In a hand-cranked screw jack that lowers a transport wheel, this part takes the screw's thrust and tilts with it as the wheel swings. Its datum is the point where the screw's axis crosses the tilt axis. Two aluminium rails stand across the tilt axis, with inner faces at 37 mm on either side, and each is 10 mm thick with a 12 mm reamed hole. The screw has an 11.95 mm journal that turns in the part, and a thrust ball bearing of 12 x 21 x 5 mm bears on it 8 mm from the datum; the crank starts 8.1 mm away on the other side. The thrust reaches 1,040 N. Grease is allowed, dirt is likely, and one piece a year is needed.

Two motions meet here, both slow: the steel journal turns inside, and the ends tilt in aluminium holes. Brass C360 runs well against both and turns easily.

I turn a cross-bar 94 mm long. Its ends are 11.95 mm in diameter for the rails, the necks 16 mm, and the middle is a barrel 26 mm in diameter and 26 mm long. Two flats milled 16 mm apart give the thrust bearing and the crank their faces. That distance equals the necks' diameter, so the cutter leaves the necks round. A 12 mm reamed bore crosses between the flats.

Each rail takes 520 N. At the barrel's edge the neck sees 520 x 29 = 15 N m, or 38 MPa. The bored middle is weaker and stays at about 60 MPa on a cautious count. The necks' shoulders leave 0.5 mm to each rail, so the part tilts freely.

CAD program (FreeCAD, mm):

```python
"""Jack trunnion."""

import FreeCAD as App
import Part
from FreeCAD import Vector

X = Vector(1, 0, 0)
LEAD_IN = 0.5
SLIP = 0.05


def reamed(at, along, d, depth, lead=LEAD_IN):
    """The cutter of a reamed through hole that starts at a face and runs along a direction."""
    mouth = Part.makeCone(d / 2 + lead, d / 2, lead, at, along)
    return mouth.fuse(Part.makeCylinder(d / 2, depth - lead, at + along * lead, along))


def stepped(steps, start=0.0, edge=LEAD_IN):
    """(diameter, z) along a turned piece of (diameter, length) steps. Outer corners are chamfered."""
    ds, points, z = [0, *(d for d, _ in steps), 0], [], start
    for i, (d, length) in enumerate(steps, 1):
        c = [0 if ds[j] > d else min(edge, (d - ds[j]) / 4, length / 4) for j in (i - 1, i + 1)]
        points += [(d - 2 * c[0], z), (d, z + c[0])] if c[0] else [(d, z)]
        z += length
        points += [(d, z - c[1]), (d - 2 * c[1], z)] if c[1] else [(d, z)]
    return points


def half_section(outline):
    """The section of a turned piece from its (diameter, z) outline."""
    ends = [(0, outline[-1][1]), (0, outline[0][1])]
    points = [Vector(d / 2, 0, z) for d, z in outline + ends]
    return Part.Face(Part.makePolygon(points + points[:1]))


JACK_RAIL_Y = 37
JACK_RAIL_T = 10
HUB_W = 100
JACK_BAR_D = 26
JACK_NECK_D = 16
JACK_BLOCK = 16
JACK_BARREL = 26
JOURNAL_D = 12


def cross_bar_outline(half, journal):
    end = [(JOURNAL_D - SLIP, journal), (JACK_NECK_D, half - JACK_BARREL / 2)]
    return stepped([*end, (JACK_BAR_D, JACK_BARREL), *end[::-1]], -half - journal)


TRUNNION_OUTLINE = cross_bar_outline(JACK_RAIL_Y - 0.5, JACK_RAIL_T + 0.5)

part = half_section(TRUNNION_OUTLINE).revolve(Vector(0, 0, 0), Vector(0, 0, 1), 360)
block = Part.makeBox(JACK_BLOCK, 2 * JACK_BAR_D, 2 * HUB_W, Vector(-JACK_BLOCK / 2, -JACK_BAR_D, -HUB_W))
part = part.common(block).removeSplitter()
part = part.cut(reamed(Vector(JACK_BLOCK / 2, 0, 0), -X, JOURNAL_D, JACK_BLOCK))

result = part.removeSplitter()
Part.show(result)
```
